- Bottom plate of a bench instrument, 500 a year. It ties the walls together and carries the electronics.
- Datum: middle of the front edge, x to the right, y to the rear, in mm. The cabinet is 600 wide and 446 deep, with front corners of R12.
- M4 screws from below: feet and side panels at x ±284, y 44 and 402; sides again at ±284, 230; front posts at ±262, y 40 and 95; pump wall at y 163, x -200, 0 and 200.
- M3 studs of the bay floor: y 134, x -230, 30 and 230.
- Controller on M3 standoffs, shank 4.2: x 26, 140 and 254, y 329 and 428.
- Vacuum pump, M4: x -220 and -160, y 283 and 317. Its exhaust grommet needs a 9 mm hole at -120, 300.
- M4 earth stud at 255, 300.
- About 26 kg filled, on four feet. Water may leak in from above.

The walls screwed to this plate have flanges, so they stiffen it and it needs no bends of its own. It is a flat laser-cut blank of 1.5 mm steel, powder coated, with the earth point masked.

The feet share their screws with the side panels. What the side panels carry therefore passes straight into the feet; the pump wall, bay floor and electronics still load the plate between them.

The blank is 598 mm wide, 1 mm inside each side face, so its side edges don't stand proud. Its front corners follow the posts at R12.

Holes for M4 screws are 5 mm, which gives 0.5 mm each way to line up folded parts. The standoffs and the earth stud are pressed in, so their holes are close: 4.2 and 4.0 mm. Three 6 mm drains, at the front, left and rear, let leaked water out onto the bench where it is seen.

The part in FreeCAD (millimetres):

```python
"""Base. x and y are as in the brief; z = 0 is the bench, 15 mm under the plate."""

import FreeCAD as App
import Part
from FreeCAD import Vector

WIDTH = 600
DEPTH = 446
FOOT_H = 15
THICK = 1.5
SIDE = WIDTH / 2
BASE_TOP = FOOT_H + THICK
CORNER_R = 12
POST_W = 26
BAY, BAY_D = SIDE - POST_W, 150
FLOOR_D = 123
BOLT_X = SIDE - 16
M3_CLEAR, M4_CLEAR = 3.4, 5
CLINCH = {3: (4.2, 6.3, 1.5), 4: (5.4, 7.9, 2)}  # shank, body, height
FOOT_Y = (44, DEPTH - 44)
SIDE_LOW_Y = (230,)
POST_X, POST_Y = BAY - 12, (40, 95)
WALL_Y, WALL_LOW_X = BAY_D + 13, (-200, 0, 200)
GUTTER = [(x, FLOOR_D + 11) for x in (-230, 30, 230)]
DRAINS = [(0, 60), (-8, 380), (-245, 230)]
BOARD_AT = (140, 383)
BOARD_HOLES = [(x, y) for x in (-114, 0, 114) for y in (-54, 45)]
BASE_EARTH = (255, 300)
VACUUM_AT, EXHAUST_AT, VACUUM_HOLES = (-190, 300), (-120, 300), [(x, y) for x in (-30, 30) for y in (-17, 17)]


def shifted(points, by):
    return [(x + by[0], y + by[1]) for x, y in points]


def both_sides(x, ys):
    return [(s * x, y) for s in (-1, 1) for y in ys]


def holes(z, d, points, reach=8):
    """Round holes that reach to both sides of the plane."""
    return [Part.makeCylinder(d / 2, 2 * reach, Vector(x, y, z - reach)) for x, y in points]


def upright_edges(shape, y):
    """The plate's upright corner edges at y."""
    return [e for e in shape.Edges if abs(e.Length - THICK) < 1e-6 and abs(e.CenterOfMass.y - y) < 1e-6]


FEET = both_sides(BOLT_X, FOOT_Y)
BASE_BOLTS = both_sides(BOLT_X, SIDE_LOW_Y) + both_sides(POST_X, POST_Y) + [(x, WALL_Y) for x in WALL_LOW_X]

base = Part.makeBox(2 * (SIDE - 1), DEPTH, THICK, Vector(1 - SIDE, 0, FOOT_H))
base = base.makeFillet(CORNER_R, upright_edges(base, 0))
base = base.makeFillet(3, upright_edges(base, DEPTH))

cutters = holes(BASE_TOP, 4, [BASE_EARTH])
cutters += holes(BASE_TOP, M4_CLEAR, FEET + BASE_BOLTS + shifted(VACUUM_HOLES, VACUUM_AT))
cutters += holes(BASE_TOP, M3_CLEAR + 0.2, GUTTER)
cutters += holes(BASE_TOP, CLINCH[3][0], shifted(BOARD_HOLES, BOARD_AT))
cutters += holes(BASE_TOP, 6, DRAINS)
cutters += holes(BASE_TOP, 9, [EXHAUST_AT])

result = base.cut(cutters)
Part.show(result)
```
